This cover closes the gearbox that drives two brush rollers under a floor robot, 3 mm above the dirt. The origin is one roller's axis at the box's back plate: x forward, y up, z outward. The box's rim ends at z 16.8; its outline is stretched round circles (x, y, radius) (−18.5, −9, 4), (−10, −6.4, 9.6), (33, −6, 10), (46.8, −6.8, 4), (25.9, 28.3, 13) and (10.1, 12.4, 20.2). Its bosses for 2.2 mm tapping screws, at (−14.5, −7.5), (37.5, 12) and (2, 33), end level with the rim. Gears at (0, 0), (23.2, 6.6) and (33.7, −5.5), with tip radii of 11.7, 10.1 and 7.5, end at z 11.3 and would drift outward. A fourth, loose on a 3 × 16 mm ISO 2338 pin at (10.1, 12.4), has a radius of 18.1 and fills z 11.7 to 16.3; its pin ends at z 17.2 and pushes sideways with up to 15 N. A wall stands at z 21.9. Yearly need: 60,000.

Besides keeping hair out, the cover has to hold four loose gears in and steady the end of a pin.

It is a 1.8 mm plate of moulded ABS, drawn 0.15 mm inside the box's outline, so that it lies about flush with the tapered rim. The large gear hides much of the others, so the stops reach past it where there is room: a 3.6 mm post at (−1.6, −9.3), a 3 mm post at (30.1, 3.6), and a small ring on the axis at (33.7, −5.5). All end at z 11.55 and leave 0.25 mm of float.

A low boss stops the fourth gear, 0.2 mm from its face, and steadies the pin's end in a 3.05 mm hole. The 16 mm pin enters this by only 0.7 mm. About 0.5 mm of that is the pin's chamfer, so 0.2 mm bears, at 15 / (3 × 0.2) = 25 MPa; and the pin may be 0.5 mm short, and then no hole steadies it at all. So I ask the gearbox's designer for a pin 18 mm long, which ends at z 19.2. To suit it, the hole runs on to z 19.9, inside a 6 mm boss on the plate's outer face that ends at z 20.9, 1 mm from the wall. Even a short pin then bears over 1.7 mm, at 15 / (3 × 1.7) = 3 MPa, which ABS bears.

Three 2.2 mm tapping screws hold the cover, so it can be opened to clean the gears. Along the lower edge a skirt runs out to z 21.2. It widens the sliding surface and shields the screw heads.

The model, in build123d:

```python
"""Gear cover. A skirt along its lower edge widens the skid and guards the screws."""

import math
from collections import namedtuple
from build123d import *

Gear = namedtuple("Gear", "module teeth shift")
Screw = namedtuple("Screw", "d head head_height pilot clear boss")
Roller = namedtuple("Roller", "at d square journal block")


def polar(radius, angle, centre=(0, 0)):
    return centre[0] + radius * math.cos(math.radians(angle)), centre[1] + radius * math.sin(math.radians(angle))


def bearing_to(a, b):
    return math.degrees(math.atan2(b[1] - a[1], b[0] - a[0]))


def centre_distance(a, b):
    return a.module * (a.teeth + b.teeth) / 2


DRAFT = 1
SMALL = Screw(d=2.2, head=4.2, head_height=1.8, pilot=1.75, clear=2.5, boss=4.6)
Z_FLOOR = 12
MOUTH_X = 79.5
HEAD_X = 100.7
BRISTLE = Roller(at=(-42, 19), d=38.6, square=3, journal=2.5, block=12)
BEATER = Roller(at=(-8.3, 13.5), d=26, square=5, journal=4.5, block=10)
CASE_DEEP = 16.8
CASE_WALL = 1.6
SHOE = ((-60.5, 10, 2.4), (-52, 12.6, 8), (-9, 13, 8.4), (4.8, 12.2, 2.4))  # y, z and inner radius of the skids' corners: 3 above the floor, with a ramp at each end
ROLLER_PINION, CLUSTER_WHEEL = Gear(0.8, 12, 0.35), Gear(0.8, 44, -0.35)
CLUSTER_PINION, BRISTLE_WHEEL, IDLER_WHEEL, BEATER_WHEEL = Gear(0.8, 12, 0.35), Gear(0.8, 28, -0.35), Gear(0.8, 24, -0.35), Gear(0.8, 16, 0.35)
BEATER_IN_CASE = (BEATER.at[0] - BRISTLE.at[0], BEATER.at[1] - BRISTLE.at[1])  # the case's origin is the bristle roller's axis
CLUSTER_AT = polar(centre_distance(CLUSTER_PINION, BRISTLE_WHEEL), 51)
ROLLER_MOTOR_AT = polar(centre_distance(ROLLER_PINION, CLUSTER_WHEEL), 45, CLUSTER_AT)
IDLER_SPAN = (centre_distance(CLUSTER_PINION, IDLER_WHEEL), math.dist(CLUSTER_AT, BEATER_IN_CASE), centre_distance(IDLER_WHEEL, BEATER_WHEEL))
IDLER_AT = polar(IDLER_SPAN[0], bearing_to(CLUSTER_AT, BEATER_IN_CASE)
                 + math.degrees(math.acos((IDLER_SPAN[0]**2 + IDLER_SPAN[1]**2 - IDLER_SPAN[2]**2) / (2 * IDLER_SPAN[0] * IDLER_SPAN[1]))), CLUSTER_AT)
CASE_SCREWS = ((-14.5, -7.5), (37.5, 12), (2, 33))
INNER_MESH = (5.8, 11.3)
OUTER_MESH = (11.7, 16.3)
CLUSTER_PIN = 3


def rect(x0, x1, y0, y1, corner=0):
    with BuildSketch() as sketch:
        with Locations(((x0 + x1) / 2, (y0 + y1) / 2)):
            Rectangle(abs(x1 - x0), abs(y1 - y0))
        if corner:
            fillet(sketch.vertices(), corner)
    return sketch.sketch


def discs(d, *centres):
    with BuildSketch() as sketch:
        with Locations(*(centres or [(0, 0)])):
            Circle(d / 2)
    return sketch.sketch


def hull(*circles):
    """The outline stretched round circles (x, y, r), given anticlockwise."""
    pairs = list(zip(circles, circles[1:] + circles[:1]))
    normals = [bearing_to(a, b) - math.degrees(math.acos((a[2] - b[2]) / math.dist(a[:2], b[:2]))) for a, b in pairs]
    with BuildSketch() as sketch:
        with BuildLine():
            for (a, b), before, after in zip(pairs, normals[-1:] + normals, normals):
                ThreePointArc(polar(a[2], before, a), polar(a[2], before + (after - before) % 360 / 2, a), polar(a[2], after, a))
                Line(polar(a[2], after, a), polar(b[2], after, b))
        make_face()
    return sketch.sketch


def drafted(sketch, z0, z1, angle=DRAFT):
    """A sketch raised from z0 to z1; it narrows on the way by the draft angle."""
    way = 1 if z1 > z0 else -1
    bodies = []
    for face in sketch.faces():
        with BuildPart() as body:
            extrude(Pos(0, 0, z0) * face, abs(z1 - z0), dir=(0, 0, way))
            if angle:
                draft([f for f in body.faces() if abs(f.normal_at().Z) < 0.5], Plane((0, 0, z0), z_dir=(0, 0, way)), angle)
        bodies.append(body.solid())
    return Part(bodies)


def pad(sketch, z0, z1, angle=DRAFT):
    add(drafted(sketch, z0, z1, angle))


def pocket(sketch, z0, z1, angle=DRAFT):
    add(drafted(sketch, z0, z1, angle), mode=Mode.SUBTRACT)


def holes(d, centres, z0, z1):
    pocket(discs(d, *centres), z0, z1, 0)


def in_case(y, z):
    return y - BRISTLE.at[0], z - BRISTLE.at[1]


def case_plan(grow=0):
    """The gear room, whose bottom is a skid. The case's pieces have z outward, x forward and y up."""
    cluster = CLUSTER_WHEEL.module * (CLUSTER_WHEEL.teeth / 2 + 1 + CLUSTER_WHEEL.shift) + 0.5
    return hull(*((*in_case(y, z), r + grow) for y, z, r in SHOE), (*ROLLER_MOTOR_AT, 11.4 + grow), (*CLUSTER_AT, cluster + grow))


outline, face = case_plan(CASE_WALL - 0.15), CASE_DEEP + 1.8
with BuildPart() as cover:
    pad(outline + discs(SMALL.boss + 0.8, *CASE_SCREWS), face, CASE_DEEP, -DRAFT)
    pad((outline - case_plan(-0.2)) & rect(-40, 60, -30, in_case(0, Z_FLOOR)[1]), face, HEAD_X - MOUTH_X)
    posts = discs(3.6, polar(9.4, -100)) + discs(3, polar(7.5, bearing_to(CLUSTER_AT, IDLER_AT), IDLER_AT))
    pad(discs(5.6, BEATER_IN_CASE) - discs(2.6, BEATER_IN_CASE) + posts, CASE_DEEP, INNER_MESH[1] + 0.25)  # they take the gears' thrust
    pad(discs(6, CLUSTER_AT), CASE_DEEP, OUTER_MESH[1] + 0.2)
    pad(discs(6, CLUSTER_AT), face, face + 2.3)  # room for the end of an 18 mm pin
    holes(CLUSTER_PIN + 0.05, [CLUSTER_AT], 10, face + 1.3)
    holes(SMALL.clear, CASE_SCREWS, 10, 20)

result = cover.part
```
